- Carries the two charging contacts on the tail of a patrol robot and keeps them apart from its metal tub.
- Datum: the middle of the mounting face, which leans 24° from upright.
- Contacts: copper, 54 x 34 x 4 mm, centred 36 mm left and right. Each is held by two M4 screws 30 mm apart, inside brass sleeves of 8 mm outside diameter, stocked in several lengths. Behind the plate, each screw has a brass washer of 12 mm.
- Tub: M5 threads 75 mm left and right. Two slots, 50 x 20 mm, lie behind the contacts for their screws and leads.
- Duty: 48 V; sprung dock fingers press on the contacts at every docking.
- Outdoors, wet, -20 to 60 °C.
- Annual need: 100.

Acetal insulates, takes up little water and machines cleanly, so a flat plate of it does the whole job. The outline, 170 x 44 mm, is laser-cut, and the holes are drilled.

Plastic creeps under a tight screw, and a loose contact heats up. The four contact holes are therefore 8.2 mm, to pass the brass sleeves. A plate of 10 mm, just as long as a stock sleeve, is too thick: the washers overlap it, so a plate even slightly over size takes the screws' force and creeps. From 20 to 60 °C alone, it outgrows the brass by 0.04 mm. The thickness is therefore 9.8 mm, +0/-0.1, with one face milled. Then the contacts clamp on brass and the plate only locates them, with 0.2 to 0.3 mm of end play.

The plate stands 5 mm past the contacts above and below. With its milled thickness, that makes at least 14.7 mm of surface round the edge from copper to tub. Behind it, the slots leave 6 mm round each sleeve, and 4 mm round its washer. At the ends, the heads of the M5 screws stay 7 mm from the copper. Their holes are 5.5 mm, and the corners are rounded to 5 mm.

The part in build123d (millimetres):

```python
"""Contact insulator."""

from build123d import *

CONTACT_X = 36
CONTACT_PITCH = 30
INSULATOR = (170, 44, 9.8)  # thickness +0/-0.1, one face milled: less than the 10 mm sleeves
INSULATOR_SCREW = 75
CONTACT_SLEEVE = (4.3, 8)
CLEAR = {3: 3.4, 4: 4.5, 5: 5.5, 6: 6.6, 8: 9, 10: 11}


def holes(d, places):
    """Round holes in a sketch."""
    with Locations(*places):
        Circle(d / 2, mode=Mode.SUBTRACT)


CONTACT_SCREWS = [(x + dx / 2, 0) for x in (-CONTACT_X, CONTACT_X) for dx in (-CONTACT_PITCH, CONTACT_PITCH)]

with BuildPart() as insulator:
    with BuildSketch():
        RectangleRounded(*INSULATOR[:2], 5)
        holes(CLEAR[5], [(-INSULATOR_SCREW, 0), (INSULATOR_SCREW, 0)])
        holes(CONTACT_SLEEVE[1] + 0.2, CONTACT_SCREWS)
    extrude(amount=INSULATOR[2])

result = insulator.part
```
